- Couples a thin gear to the drive shaft of a tuning capacitor, in air.
- Datum: the top of the shaft's collar, positive outward.
- Shaft: 6.3 mm in diameter, up to 20.5 mm, with two flats centred at 4 mm, 90 degrees apart, 0.5 mm deep and 6 mm long.
- Collar: 19 mm in diameter, down to −3 mm. Below it is a bearing 24 mm in diameter. The fixed housing's top is at −7 mm.
- Gear: seat at 17 mm, 3 mm thick, 16 mm bore, three 4.5 mm holes on a 27 mm circle. Its tooth roots lie at 62 mm diameter, and the pinion may overhang towards the hub.
- Torque: up to 3 N m in either direction.
- The product is near its mass limit, so keep this light.
- 1,000 a year.

Since mass counts, I turn it from 6061 aluminium. It comes to about 85 g, where steel would be near 245 g.

The body is 36 mm in diameter. A recess 25 mm wide and 6 mm deep lets it drop over collar and bearing and rest on the collar. It clears the bearing by 0.5 mm all round and the housing by 1 mm.

Two M4 set screws press on the shaft's flats. Their holes pass through the thick part of the wall, above the recess.

The gear sits on a flange 58 mm wide and 7 mm thick. That backs most of the gear, yet stays 2 mm inside the tooth roots, so an overhanging pinion runs free. A 15.95 mm spigot, 3 mm high, centres the gear. Three M4 holes, threaded 8.5 mm deep, hold it. At 13.5 mm radius, 3 N m is only 74 N for each screw. A 4 mm radius joins flange and body.

The model, in OpenSCAD:

```openscad
// Gear hub. Z = 0 is its inner end, at -6 mm from the brief's datum, and +Z points outward.
// Names that end in _Z are places along the capacitor's axis, from the face of its fixed terminal.

$fn = 96;

FIT = 0.05;  // comes off the shaft in braze joints and sliding fits
CHAMFER = 0.5;
CUP_Z = 153;
HOUSING_L = 33;
SEAT_L = 5;
BEARING_L = 9;
COLLAR_L = 3;
SHAFT_D = 6.35;
HUB_Z = 187;
HUB_L = 23;
HUB_D = 36;
HUB_ROOT_R = 4;
HUB_FLANGE_D = 58;
HUB_FLANGE_L = 7;
HUB_R = 1.5;
HUB_RECESS_D = 25;
HUB_SPIGOT_D = 16;
SET_SCREW_Z = 197;
SET_SCREW_D = 4;
SET_SCREW_ANGLES = [0, 90];
GEAR_L = 3;
GEAR_SCREWS = 3;
GEAR_SCREW_ANGLE = 45;
GEAR_PCD = 27;
GEAR_SCREW_D = 4;
M4_CORE = 3.3;
GEAR_TAP_L = 8.5;
GEAR_DRILL_L = 11;
BEARING_Z = CUP_Z + HOUSING_L - SEAT_L;
COLLAR_Z = BEARING_Z + BEARING_L;
HUB_RECESS_L = COLLAR_Z + COLLAR_L - HUB_Z;
eps = 0.01;

// Points of an arc about (x, z), from angle a to angle b.
function arc(x, z, r, a, b, steps) =
    [for (i = [0:steps]) let (t = a + (b - a) * i / steps) [x + r * cos(t), z + r * sin(t)]];

// The round body with its spigot, recess and bore.
module body() {
    flange_z = HUB_L - HUB_FLANGE_L;
    spigot_r = (HUB_SPIGOT_D - FIT) / 2;
    top = HUB_L + GEAR_L;
    rotate_extrude()
        polygon(concat(
            [
                [SHAFT_D / 2, HUB_RECESS_L + CHAMFER],
                [SHAFT_D / 2 + CHAMFER, HUB_RECESS_L],
                [HUB_RECESS_D / 2, HUB_RECESS_L],
                [HUB_RECESS_D / 2, 0]
            ],
            arc(HUB_D / 2 - HUB_R, HUB_R, HUB_R, -90, 0, 5),
            arc(HUB_D / 2 + HUB_ROOT_R, flange_z - HUB_ROOT_R, HUB_ROOT_R, 180, 90, 8),
            arc(HUB_FLANGE_D / 2 - HUB_R, flange_z + HUB_R, HUB_R, -90, 0, 5),
            arc(HUB_FLANGE_D / 2 - CHAMFER, HUB_L - CHAMFER, CHAMFER, 0, 90, 3),
            [
                [spigot_r, HUB_L],
                [spigot_r, top - CHAMFER],
                [spigot_r - CHAMFER, top],
                [SHAFT_D / 2, top]
            ]
        ));
}

// From inside the bore out through the side of the hub.
module set_screw_hole() {
    start = SET_SCREW_D / 2 + eps;
    translate([start, 0, SET_SCREW_Z - HUB_Z])
        rotate([0, 90, 0])
            cylinder(d = SET_SCREW_D, h = HUB_D / 2 - start + eps, $fn = 32);
}

module gear_screw_hole() {
    translate([GEAR_PCD / 2, 0, HUB_L])
        rotate_extrude($fn = 32)
            polygon([
                [0, -GEAR_DRILL_L],
                [M4_CORE / 2, -GEAR_DRILL_L],
                [M4_CORE / 2, -GEAR_TAP_L],
                [GEAR_SCREW_D / 2, -GEAR_TAP_L],
                [GEAR_SCREW_D / 2, eps],
                [0, eps]
            ]);
}

difference() {
    body();

    for (angle = SET_SCREW_ANGLES)
        rotate([0, 0, angle])
            set_screw_hole();

    for (i = [0:GEAR_SCREWS - 1])
        rotate([0, 0, GEAR_SCREW_ANGLE + i * 360 / GEAR_SCREWS])
            gear_screw_hole();
}
```
